Design the top cross member of a humanoid's torso. It ties the two side walls together, carries the neck and takes the hoist. Datum: the waist axis, at the level of the beam's underside; y to the rear.

- Side walls: inner faces at x = ±168. M4 screws pass them at y = -66 and 42, and 4 mm pins stand 6 mm out of them at y = ±20, all at z = 5. The pin at y = -20 is round; the one at y = 20 is a diamond pin, relieved along y.
- Neck actuator: axis at y = -20. Its 52 mm case hangs under the beam, with four M3 threads on a 45 mm circle at 45°. Its 34 mm nose must end level with the beam's top, at z = 10.
- Two lifting sleeves, 16 mm thick with a 22 mm flange below, at x = ±155, y = 0.
- A diagonal brace: M4 screw into the front edge, at y = -100, x = -111, z = 5.
- The roof's inside is at z = 15.5.
- Loads: a 94 kg robot on the sleeves; 400 N along x from a stretched arm.
- 30 a year.

The neck actuator's nose sets the thickness at 10 mm, which also leaves enough metal round the M4 threads in the ends. I mill the beam from 6061-T6 and anodise it. It is 336 mm long and reaches from y = -100, where the brace needs its edge, to y = 56.

Lifting is the main load, 461 N on each sleeve. The sleeves sit only 13 mm from the side walls, so the beam is bent by just 461 × 0.013 = 6 N m. They are pressed in from below, and their flanges bear against the underside, so the hoist can't pull them out.

Because the middle carries little, it is opened by two large and two small windows, which leave 14 mm bars along the front and the back. Round the neck a 56 mm recess, 4 mm deep, leaves 6 mm under the heads of the actuator's screws.

The part in CadQuery (millimetres):

```python
"""Shoulder beam."""

import math
import cadquery as cq

NECK_Y = -20
PRESS = 0.02
CLEARANCE = {3: 3.4}
PIN = (4, 12)

FRAME_X, FRAME_T = 168, 6
SHELF = dict(levels=(140, 300), t=8, y0=-100)
BEAM = dict(z=502, t=10, y0=SHELF["y0"], y1=56, screws=(-66, 42), pins=(-20, 20), eyes=[(-155, 0), (155, 0)])
LIFT = dict(d=16)  # takes a lifting eye DIN 580 M8
BRACE = dict(length=300, starts=(150, 127, 110))
SERVO = dict(d=52, nose=10, out_d=34, case_pcd=45, plate=6)


def block(x0, x1, y0, y1, z0, z1, r=0):
    body = (
        cq.Workplane("XY", origin=((x0 + x1) / 2, (y0 + y1) / 2, z0))
        .rect(x1 - x0, y1 - y0)
        .extrude(z1 - z0)
    )
    return body.edges("|Z").fillet(r) if r else body


def tapped(m, engaged, on, at):
    """Blind threads under a face, for screws that enter by the engaged length."""
    return on.pushPoints(at).circle(m / 2).extrude(-(engaged + 0.75 * m))


def dowel_holes(d, depth, on, at, fit=PRESS):
    """Blind reamed holes under a face. The drill goes deeper than the reamer."""
    reamed = on.pushPoints(at).circle((d + fit) / 2).extrude(-depth)
    drilled = on.pushPoints(at).circle((d - 0.3) / 2).extrude(-depth - 3)
    return reamed.union(drilled)


# plate between the side plates, tapped and reamed in both ends
beam = block(-FRAME_X, FRAME_X, BEAM["y0"], BEAM["y1"], 0, BEAM["t"])
end = cq.Workplane("YZ", origin=(FRAME_X, 0, BEAM["t"] / 2))
for holes in (
    tapped(4, 8, end, [(y, 0) for y in BEAM["screws"]]),
    dowel_holes(PIN[0], PIN[1] - FRAME_T + 1, end, [(y, 0) for y in BEAM["pins"]]),
):
    beam = beam.cut(holes).cut(holes.mirror("YZ"))

# thread in the front edge for the upper end of the top brace
rise = BEAM["z"] + BEAM["t"] / 2 - (SHELF["levels"][1] + SHELF["t"] / 2)
brace_x = BRACE["starts"][2] - math.sqrt(BRACE["length"] ** 2 - rise ** 2)
front_edge = cq.Workplane("XZ", origin=(0, BEAM["y0"], BEAM["t"] / 2))
beam = beam.cut(tapped(4, 8, front_edge, [(brace_x, 0)]))

# servo seat
beam = (
    beam.faces(">Z")
    .workplane(origin=(0, NECK_Y, BEAM["t"]))
    .cboreHole(SERVO["out_d"] + 2, SERVO["d"] + 4, SERVO["nose"] - SERVO["plate"])
    .polarArray(SERVO["case_pcd"] / 2, 45, 360, 4)
    .hole(CLEARANCE[3])
)

# windows
for x0, x1 in ((-140, -38), (38, 140)):
    beam = beam.cut(block(x0, x1, BEAM["y0"] + 14, BEAM["y1"] - 14, 0, BEAM["t"], 14))
for y0, y1 in ((BEAM["y0"] + 14, NECK_Y - 36), (NECK_Y + 36, BEAM["y1"] - 14)):
    beam = beam.cut(block(-28, 28, y0, y1, 0, BEAM["t"], 10.5))

# seats of the lifting eyes
beam = (
    beam.faces(">Z")
    .workplane(origin=(0, 0, BEAM["t"]))
    .pushPoints(BEAM["eyes"])
    .hole(LIFT["d"] - PRESS)
)

result = beam
```
